We need a cover that keeps grease in, and water and grit out, at the outer joint of a camera car's rear drive shaft. Seen from the joint's centre, the wheel side is a ball-shaped bell 22 mm across, open towards the shaft; the shaft is 8 mm thick from 7 mm onward and runs on for more than 100 mm. Both turn together at up to 3,200 rpm, while the shaft leans as much as 15° to the bell. All this happens inside a hub with a 24.9 mm bore, which opens to 27.6 mm at its inner face, 12 mm from the centre. Once the joint is out of the hub, the cover has to peel back without tools. We need 200 a year.

Grease decides the material: NBR resists it, where natural rubber would swell. The boot is pressed round a mandrel and stripped off it, so the folds cost nothing extra.

Its wide end is a cuff shaped like the bell. The cuff's inside is 10.5 mm in radius and the bell's is 11, so it grips by stretch, reaches 1 mm past the widest point and can slide on the ball as the joint leans. The stretch is 1 mm on the diameter, or 4.8%. A moulding tolerance of ±0.25 mm can bring it down to 3.5%, and at 3,200 rpm the cuff grows by about 0.5%, so at least 3% is left to grip with. An inside radius of 10.85 mm would stretch by only 1.4%: the tolerance could take all but 0.2% of that, and the cuff would lift at speed. The narrow end is 7.4 mm inside on an 8 mm shaft. Neither end has a clip; round the cuff there would be no room for one.

The hub's bore limits the cuff to a 1.2 mm wall. Stretched on, it is about 24.4 mm across, which leaves some 0.25 mm a side. That is the gap to watch in testing.

Between the ends, folds with a wall of 1.3 mm, measured square to the axis, take up the rest of the movement; through their slopes the wall is only 0.8 to 1.1 mm. They shrink from 19 mm to 15 mm across towards the shaft, and the whole boot is 34 mm long.

The model, in build123d:

```python
"""Boot."""

from build123d import *

BELLOWS = [(9.5, 15), (8, 16.5), (9.5, 18), (7.6, 19.8), (9, 21.5), (7.2, 23.2), (8.5, 25), (6.5, 26.7), (7.5, 28.4), (5, 30.6), (5, 33)]
BOOT_WALL = 1.3
BOOT_OUT = [(11.66, -1), (9.06, 7.4, 11.7), *BELLOWS]  # stretched over the bell and the shaft, it holds the joint's grease
BOOT_BORE = [(10.45, -1), (7.74, 7.1, 10.5), *[(r - BOOT_WALL, z) for r, z in BELLOWS]]


def turned(outside, bore=()):
    """The half section of a turned piece."""
    back = [(*p[:2], *[-r for r in q[2:]]) for p, q in zip(bore[::-1], [(), *bore[:0:-1]])] or [(0, outside[-1][1]), (0, outside[0][1])]
    path = [*outside, (0, outside[-1][1]), *back] if back[0][0] == 0 else [*outside, *back]
    with BuildSketch(Plane.XZ) as sketch:
        with BuildLine():
            for a, b in zip(path, path[1:] + path[:1]):
                if len(b) == 3:
                    RadiusArc(a[:2], b[:2], -b[2])
                elif a[:2] != b[:2]:
                    Line(a[:2], b)
        make_face()
    return sketch.sketch


def drill(holes):
    """Cuts drilled holes, with their points, threads and countersinks, in the piece being built."""
    cutters = []
    for h in holes:
        r, mouth = h.get("ream", h["d"]) / 2, []
        if "tap" in h:
            mouth = [(h["tap"] / 2, 0), (h["tap"] / 2, h["tap_depth"]), (r, h["tap_depth"])]
        if "countersink" in h:
            mouth = [(h["countersink"] / 2, 0), (r, h["countersink"] / 2 - r)]
        shape = turned([*(mouth or [(r, 0)]), (r, h["depth"]), (0, h["depth"] + 0.6 * r)])
        cutters.append(Plane(h["at"], z_dir=h["along"]) * Solid.revolve(shape.face(), 360, Axis.Z))
    add(cutters, mode=Mode.SUBTRACT)


outside = BOOT_OUT
bore = BOOT_BORE
holes = ()

with BuildPart() as part:
    revolve(turned(outside, bore), Axis.Z)
    if holes:
        drill(holes)

result = part.part
```
